Two cabinets of a substation stand wall to wall over part of their height, the bottom of one against the top of the other, and M12 tie bolts clamp them together at the lower corners of this lap. At each end a bolt runs between two parallel steel gussets. I want the piece that lies across the gussets' ends and takes the bolt's head, or its nut and spring washer.

Take the bolt's axis as datum. The gussets are 6 mm thick and stand 13.5 mm apart, one above the axis and one below. Their ends are 32 mm wide, and centred on the axis to within 2 mm. The nearest side wall, with the flange on it, is 16 mm from the axis and the nearest floor 15 mm below it.

The bolt is tightened to 80 N m, which gives 80 / (0.2 × 0.012) = 33 kN. On the crane, at twice the unit's weight, the joint pulls each tie with 19 kN, so the preload governs. Service is outdoors, down to -45 °C. There are two ties, so four pieces a unit and 1,600 a year.

What is asked for is a small bridge that passes 33 kN from a bolt into two plate edges. I use a flat S235 plate 6 mm thick, laser-cut, deburred and welded to the gussets.

The span is short: an M12 head is 18 mm across flats and the gap is 13.5 mm, so the head reaches over each gusset by about 2 mm. Part of the force therefore goes straight into them, and the rest bends the plate only across that gap. Spread over both gusset ends, the preload gives 33,000 / (2 × 32 × 6) = 86 MPa.

The plate is 32 mm wide, like the gussets' ends. It is 28 mm high: the two gussets measure 25.5 mm over their outer faces, which leaves a little over 1 mm each side for the weld, and the lower edge clears the floor by 1 mm. The hole is 13.5 mm, the normal clearance for M12. Corners have a 3 mm radius.

The part in build123d (millimetres):

```python
"""Lap seat."""

from functools import cache
from build123d import *

THROUGH = 3000
CLEAR = {5: 5.5, 6: 6.6, 8: 9, 10: 11, 12: 13.5}
LAP_PLATE_T = 6
LAP_SEAT_W = 32
LAP_SEAT_H = 28


def outline(points, radii=()):
    with BuildSketch() as sketch:
        Polygon(*points, align=None)
        for point, radius in zip(points, radii):
            if radius:
                fillet(sketch.vertices().sort_by_distance((*point, 0))[0], radius)
    return sketch.sketch


def oblong(u0, u1, v0, v1, radius=0):
    return outline([(u0, v0), (u1, v0), (u1, v1), (u0, v1)], [radius] * 4)


def centred(width, height, at=(0, 0), radius=0):
    return oblong(at[0] - width / 2, at[0] + width / 2, at[1] - height / 2, at[1] + height / 2, radius)


def circles(diameter, spots=((0, 0),)):
    with BuildSketch() as sketch:
        with Locations(*spots):
            Circle(diameter / 2)
    return sketch.sketch


def prism(sketch, plane, start, end, mode=Mode.ADD):
    extrude(plane.offset(start) * sketch, amount=end - start, dir=plane.z_dir, mode=mode)


def cut(sketch, plane, start=-THROUGH, end=THROUGH):
    prism(sketch, plane, start, end, Mode.SUBTRACT)


def holes(diameter, spots, plane, start=-THROUGH, end=THROUGH):
    cut(circles(diameter, spots), plane, start, end)


@cache
def make_lap_seat():
    """Welded across the ends of a pair of gussets, under a tie bolt's head or washer."""
    with BuildPart() as plate:
        prism(centred(LAP_SEAT_W, LAP_SEAT_H, radius=3), Plane.XY, -LAP_PLATE_T, 0)
        holes(CLEAR[12], [(0, 0)], Plane.XY)
    return plate.part


result = make_lap_seat()
```
